This is the first reduction gear of a greased micro servo train; it turns freely on a fixed 1.0 mm steel pin at up to 3,260 rpm and passes 6.4 mN m at stall. Heights start at the 2.2 mm boss it rests on: a nylon pinion 5.6 mm away (10 teeth, module 0.2, 20 degrees, shift +0.3) drives it between -0.08 and 1.92 mm, and on the opposite side, 6.0 mm away, it drives a wheel (46 teeth, module 0.2, 20 degrees, shift -0.3) lying from 0.97 to 1.97 mm. Another gear turns on the same pin from 2.22 mm up, the nearest fixed part is 4.88 mm from the axis, and the yearly need is 200,000.

Speed matters more than strength here, so the gear is acetal, which slides well on steel and against a nylon pinion. Wheel and pinion are one moulding.

The wheel has 46 teeth and is 9.5 mm across, which clears the fixed part by 0.14 mm. Its face is 0.7 mm wide, so it stays 0.25 mm under the wheel that it drives. Above it stands a 14-tooth pinion. Its teeth carry 6.4 / 1.4 = 4.6 N at stall, an estimated 48 MPa at the root.

The 1.03 mm bore leaves 0.03 mm of play on the pin. A collar 0.15 mm high meets the gear above near the axis, where rubbing costs little torque. The gate sits in a well 0.25 mm deep, so its stub cannot touch anything.

CAD program (CadQuery, mm):

```python
"""Bottom gear."""

import math
import cadquery as cq

LEAD_IN, LEAD_ANGLE = 0.3, 30  # at the mouth of each fit
STAGES = [
    (0.2, 20, (10, 0.3, 1), (46, -0.3, 1)),
    (0.2, 20, (14, 0.3, 1), (46, -0.3, 1)),
    (0.3, 20, (10, 0.35, 1), (30, -0.35, 1)),
    (0.35, 25, (8, 0.3, 0.9), (26, -0.155, 1)),
]
DEDENDUM, ROOT_ROUND = 1.25, 0.5  # modules; the round runs into the flanks without a notch
BACKLASH, RUNNING_PLAY = 0.035, 0.03  # between the teeth of a pair, half of it taken off each gear; and of the bore on the pin
WHEEL_Z = [14.55, 15.5, 16.75, 18.6]
WHEEL_FACE = [0.7, 1.0, 1.6, 3.0]
THRUST_GAP = 0.02
COLLAR_W, COLLAR_H = 0.35, 0.15
GATE_R, GATE_WELL_D, GATE_WELL_DEPTH = 2.2, 1.2, 0.25
PIN_D = 1.0
LEAD_W = LEAD_IN * math.tan(math.radians(LEAD_ANGLE))


def polar(r, angle):
    return r * math.cos(angle), r * math.sin(angle)


def gear_outline(module, angle, teeth, shift, addendum, phase):
    """Involute teeth with round roots; the first tooth stands phase pitches from +X."""
    alpha, pitch = math.radians(angle), 2 * math.pi / teeth
    base = module * teeth / 2 * math.cos(alpha)
    tip, root = (module * (teeth / 2 + shift + k) for k in (addendum, -DEDENDUM))
    foot = max(root + ROOT_ROUND * module, base)
    thickness = math.pi / 2 + 2 * shift * math.tan(alpha) - BACKLASH / module / 2

    def half_angle(r):
        roll = math.acos(min(base / r, 1))
        return thickness / teeth + math.tan(alpha) - alpha - math.tan(roll) + roll

    radii = [foot + (tip - foot) * (k / 4) ** 1.5 for k in range(5)]
    outline = cq.Workplane("XY").moveTo(*polar(foot, phase * pitch - half_angle(foot)))
    for k in range(teeth):
        middle = (k + phase) * pitch
        rising, falling = ([polar(r, middle + side * half_angle(r)) for r in radii] for side in (-1, 1))
        outline = (
            outline.spline(rising[1:], includeCurrent=True)
            .threePointArc(polar(tip, middle), falling[-1])
            .spline(falling[-2::-1], includeCurrent=True)
            .threePointArc(polar(root, middle + pitch / 2), polar(foot, middle + pitch - half_angle(foot)))
        )
    return outline.close()


def pinion_outline(stage):
    module, angle, pinion, _ = STAGES[stage]
    return gear_outline(module, angle, *pinion, 0)


def wheel_outline(stage):
    module, angle, _, wheel = STAGES[stage]
    return gear_outline(module, angle, *wheel, 0.5)


stage = 0
top = WHEEL_Z[2] - THRUST_GAP
axle = PIN_D

height, bore = top - WHEEL_Z[stage], axle + RUNNING_PLAY
wheel = wheel_outline(stage).extrude(WHEEL_FACE[stage])
pinion = (
    pinion_outline(stage + 1)
    .extrude(height - WHEEL_FACE[stage] - COLLAR_H)
    .translate((0, 0, WHEEL_FACE[stage]))
)
collar = (
    cq.Workplane("XY", origin=(0, 0, height - COLLAR_H))
    .circle(bore / 2 + COLLAR_W)
    .extrude(COLLAR_H)
)
# Bore with its lead-in
pin_hole = (
    cq.Workplane("XZ")
    .polyline([(0, 0), (bore / 2 + LEAD_W, 0), (bore / 2, LEAD_IN), (bore / 2, height), (0, height)])
    .close()
    .revolve(360, (0, 0), (0, 1))
)
# Well that keeps the gate's vestige under the wheel's face
gate_well = cq.Workplane("XY").center(-GATE_R, 0).circle(GATE_WELL_D / 2).extrude(GATE_WELL_DEPTH)

result = wheel.union(pinion).union(collar).cut(pin_hole).cut(gate_well)
```
